Design one side wall of a 500 mm busway housing, 3,000 a year. Five film-wrapped bars stand pressed together between this wall and an opposite one. Covers close the top and bottom. Origin: centre of the housing; x outward, y along, z up.

- Bars: the wrapped stack's face is at x 11.5. A jig pushes the wall 0.1 into it with 5 kN, and the wall must stay there. Stacks vary in width.
- Short circuit: the bars push outward with 14 kN per metre.
- Covers: flat faces at z ±32, with 5 mm holes at x 30, y 0 and ±210. Their rails leave room out to x 59.5.
- Seams: a 2 mm rubber cord in each must keep out dust and splashed water. The top cover has a window along the middle 190, out to x 22.5 and at two bays to 33.5; there, compound poured over the cord seals the seam. Under it, along the middle 189, insulating film lies over the wall's top edge as far as x 18.
- Outlet: two M4 screws come down through the top cover at x 30, y ±96, and need threads.

The wall has to hold a stack of uncertain width against a fault. I make it a channel with its flanges turned outward, so that it slides between the flat covers and is fixed only after the squeeze. The six rivet holes are drilled through the covers' holes at that moment.

It is a 6063-T6 extrusion, 3 thick, sawn and powder coated. Taken as simply supported between its flanges, the web sees 14 x 61/8 = 107 N mm per mm of length. On 3²/6 = 1.5 mm² that is 71 MPa, against a yield of about 170.

A groove 2.6 wide and 1.5 deep at x 20 squeezes the cord by a quarter wherever a cover lies on it; in the window the compound does the sealing. The groove lies outside the film and inside every hole. The inner corners have a 1 mm radius, to spare the film.

A 3 mm flange would give an M4 screw only four turns of thread, so two 5.4 holes take self-clinching nuts. The web's outer face is finely ribbed, and a 4 mm hole takes the coating line's hook.

The model, in build123d:

```python
"""Neutral side channel."""

from build123d import *

HEIGHT = 116
HOUSING_L = 500
WALL = 3
END_Y = HOUSING_L / 2
BAR_T = 4
EARTH_T = 2
FILM = 0.4  # two full turns of 0.2 polyester, which start and end under the bar's lower edge: no lap adds to the stack's width
BINDING_T = 0.5  # two butted layers of 0.25 tape
NIP = 0.1  # by which the closing jig beds each web into the films
STACK_PITCH = BAR_T + 2 * FILM
STACK_W = 4 * STACK_PITCH + EARTH_T + 2 * FILM
RAIL_RISE = 23  # beyond the floor
ROOT_R = 0.4
CHANNEL_H = HEIGHT - 2 * (RAIL_RISE + WALL)
WEB_X = STACK_W / 2 + BINDING_T - NIP
FLANGE_X = 40
WEB_ROOT_R = 0.8
SHOULDER_R = 1
WEB_RIB_COUNT = 20
WEB_RIB_PITCH = 2
WEB_RIB_R = 0.6
HANG_D, HANG_X, HANG_Y = 4, 28, -241  # hole for the powder line's hook
GROOVE_X = 20  # all four cords run between the bars and the holes in the flanges
GROOVE_W = 2.6
GROOVE_DEPTH = 1.5
RIVET_HOLE = 5
RIVET_X = 30
RIVET_PITCH = 210
RIVET_COUNT = 3
WELL_X = 30
WELL_Y = 96
CLINCH_HOLE = 5.4


def patch(u0, v0, u1, v1):
    """A rectangle between two corners."""
    with BuildSketch() as sketch:
        with Locations(((u0 + u1) / 2, (v0 + v1) / 2)):
            Rectangle(abs(u1 - u0), abs(v1 - v0))
    return sketch.sketch


def corners(sketch, *spots):
    """The sketch's corners at the given places."""
    return [sketch.vertices().sort_by_distance((u, v, 0))[0] for u, v in spots]


def channel_section():
    """The web's inner face lies on the upright axis, and the flanges point away from the bars."""
    reach, top = FLANGE_X - WEB_X, CHANNEL_H / 2
    with BuildSketch() as section:
        add(patch(0, 0, WALL, top))
        add(patch(0, top - WALL, reach, top))
        fillet(corners(section, (WALL, top - WALL)), WEB_ROOT_R)
        fillet(corners(section, (0, top)), SHOULDER_R)
        fillet(corners(section, (reach, top - WALL), (reach, top)), ROOT_R)
        with Locations((GROOVE_X - WEB_X, top - GROOVE_DEPTH / 2)):
            Rectangle(GROOVE_W, GROOVE_DEPTH, mode=Mode.SUBTRACT)
        mirror(about=Plane.XZ)
        with Locations((WALL, 0)):
            with GridLocations(0, WEB_RIB_PITCH, 1, WEB_RIB_COUNT):
                Circle(WEB_RIB_R)
    return section.sketch


with BuildPart() as channel:
    with BuildSketch(Plane.XZ):
        add(channel_section())
    extrude(amount=END_Y, both=True)
    with Locations((RIVET_X - WEB_X, 0)):
        with GridLocations(0, RIVET_PITCH, 1, RIVET_COUNT):
            Hole(RIVET_HOLE / 2)
    with Locations((WELL_X - WEB_X, 0, CHANNEL_H / 2)):  # seats of the self-clinching nuts
        with GridLocations(0, 2 * WELL_Y, 1, 2):
            Hole(CLINCH_HOLE / 2, WALL)
    with Locations((HANG_X - WEB_X, HANG_Y, WALL - CHANNEL_H / 2)):
        Hole(HANG_D / 2, WALL)

result = channel.part
```
